This joins a trolley's drive wheel to its 12 mm shaft and lets it run free. Datum: the hub's inboard face.

- Shaft: two plain bushes, 14 outside and 20 long.
- Drive: four 4 x 18 dowels at radius 16.5, 45° off the latch, reach 8.5 mm inboard into a collar; 14 N m peak.
- Latch: a plate 17 wide and 2 thick lies in the face. Its rounded end is 9.5 mm from the axis and moves 1.75 mm outward. Two ears, 23 across and 5 long, must keep it captive. Its tab, 26 mm out on the other side, is pushed by a spring 5 across and 16 long, 8.5 mm behind the face.
- Cover: 44 across, two M3 screws at radius 16, beside the latch.
- Wheel: seats at 41 mm, on an 18.2 bore, with five M4 screws at radius 14.

The wheel bears 261 N. Outdoors; 3,000 a year.

The bushes and the wheel's seat must share an axis, so I turn the hub from 6061-T6 bar and mill only the latch's side. The bore is 13.97, a light press for the bushes.

The drum is 44 across, like the cover, and 16 deep, enough for dowels and spring. Beyond it the hub narrows to 38, which still leaves 3 mm outside the wheel's threads. An 18 mm spigot, 10 long, centres the wheel.

At 14 N m each dowel carries 14 / 0.0165 / 4 = 212 N, little for 9.5 mm of hold in aluminium.

The latch runs in a channel 17.3 wide and 2.2 deep. A wider pocket lets its ears travel 1.75 mm and stops them the other way, so latch and spring stay in a wheel that is off its shaft. The spring stands in a radial 5.5 mm hole that ends 3 mm short of the bore.

The part in CadQuery (millimetres):

```python
"""Hub."""

import math
import cadquery as cq

TAP_DRILL = {3: 2.5, 4: 3.3, 5: 4.2, 6: 5.0, 8: 6.8}
PRESS = 0.03  # holes for dowels in aluminium are this much under size


def sin(angle):
    return math.sin(math.radians(angle))


def cos(angle):
    return math.cos(math.radians(angle))


def tan(angle):
    return math.tan(math.radians(angle))


def reach(start, length, heading):
    return start[0] + length * cos(heading), start[1] + length * sin(heading)


def ring_of(radius, count, first=0):
    return [reach((0, 0), radius, first + k * 360 / count) for k in range(count)]


SPOKES = 5
WHEEL_AT = 290  # the face that is screwed to the hub, from the middle of the trolley
DRIVE_PINS = ring_of(16.5, 4, 45)
DRIVE_PIN_D = 4
DRIVE_PIN_DEPTH = 11.5
HUB_AT, HUB_D, HUB_DRUM, HUB_NECK_D, HUB_SPIGOT = 249, 44, 16, 38, (18, 10)
HUB_LENGTH, HUB_BUSH = WHEEL_AT - HUB_AT, (14, 12.05, 20)  # bush: outside, bore, length
WHEEL_SCREWS, WHEEL_THREAD = ring_of(14, SPOKES, 180 / SPOKES), 13
COVER_SCREWS = ring_of(16, 2)
COVER_THREAD = 6.5
LATCH_WIDTH = 17
LATCH_THICK = 2
LATCH_TRAVEL = 1.75
LATCH_TAIL = -9.5
CHANNEL_WIDTH, CHANNEL_DEPTH = LATCH_WIDTH + 0.3, LATCH_THICK + 0.2
LATCH_EARS, EAR_PLAY, EAR_POCKET_R = (23, 5, 1), 0.3, 1.7  # ears: span, length, corner; they keep the latch in a hub that is off its shaft
LATCH_SPRING_HOLE = 5.5
LATCH_SPRING_Z = 8.5
LATCH_SPRING_SEAT = 10
HUB_END = HUB_LENGTH + HUB_SPIGOT[1]
HUB_OUTSIDE = [(HUB_D / 2, 0), (HUB_D / 2, HUB_DRUM), (HUB_NECK_D / 2, HUB_DRUM + 3), (HUB_NECK_D / 2, HUB_LENGTH), (HUB_SPIGOT[0] / 2, HUB_LENGTH), (HUB_SPIGOT[0] / 2, HUB_END - 1), (HUB_SPIGOT[0] / 2 - 1, HUB_END)]
HUB_BORE = [((HUB_BUSH[0] - PRESS) / 2, 0), ((HUB_BUSH[0] - PRESS) / 2, HUB_END)]


def half_section(outside, bore):
    return cq.Workplane("XZ").polyline([*outside, *bore[::-1]]).close()


def drilled(d, depth, thread=0, thread_depth=0):
    """A blind hole down from z = 0, with the drill's point and its thread."""
    mouth = [(thread / 2, -thread_depth), (thread / 2, 1)] if thread else [(d / 2, 1)]
    wall = [(d / 2, -depth), *([(d / 2, -thread_depth)] if thread else []), *mouth]
    return half_section(wall, [(0, -depth - d / 2 / tan(59)), (0, 1)]).revolve(360, (0, 0), (0, 1))


def tapped(size, depth):
    return drilled(TAP_DRILL[size], depth + size * 0.6, size, depth)


def latch_channel():
    return (
        cq.Workplane("XY")
        .box(CHANNEL_WIDTH, HUB_D, CHANNEL_DEPTH, centered=(True, False, False))
        .edges("|Z")
        .fillet(3.5)
        .translate((0, LATCH_TAIL - LATCH_TRAVEL, 0))
    )


def ear_pocket():
    """Lets the latch's ears go in by its travel, and out by their play."""
    span, length, _ = LATCH_EARS
    pocket_length = length + LATCH_TRAVEL + 2 * EAR_PLAY
    return (
        cq.Workplane("XY")
        .box(span + EAR_POCKET_R, pocket_length, CHANNEL_DEPTH, centered=(True, False, False))
        .edges("|Z")
        .fillet(EAR_POCKET_R)
        .translate((0, length / 2 + EAR_PLAY - pocket_length, 0))
    )


hub = half_section(HUB_OUTSIDE, HUB_BORE).revolve(360, (0, 0), (0, 1))
hub = hub.cut(latch_channel()).cut(ear_pocket())

pin_hole = drilled(DRIVE_PIN_D - PRESS, DRIVE_PIN_DEPTH).rotate((0, 0, 0), (1, 0, 0), 180)
for x, y in DRIVE_PINS:
    hub = hub.cut(pin_hole.translate((x, y, 0)))

cover_hole = tapped(3, COVER_THREAD).rotate((0, 0, 0), (1, 0, 0), 180)
for x, y in COVER_SCREWS:
    hub = hub.cut(cover_hole.translate((x, y, 0)))

wheel_hole = tapped(4, WHEEL_THREAD)
for x, y in WHEEL_SCREWS:
    hub = hub.cut(wheel_hole.translate((x, y, HUB_LENGTH)))

spring_hole = (
    cq.Workplane("XZ", origin=(0, LATCH_SPRING_SEAT, LATCH_SPRING_Z))
    .circle(LATCH_SPRING_HOLE / 2)
    .extrude(-HUB_D)
)
hub = hub.cut(spring_hole)

result = hub
```
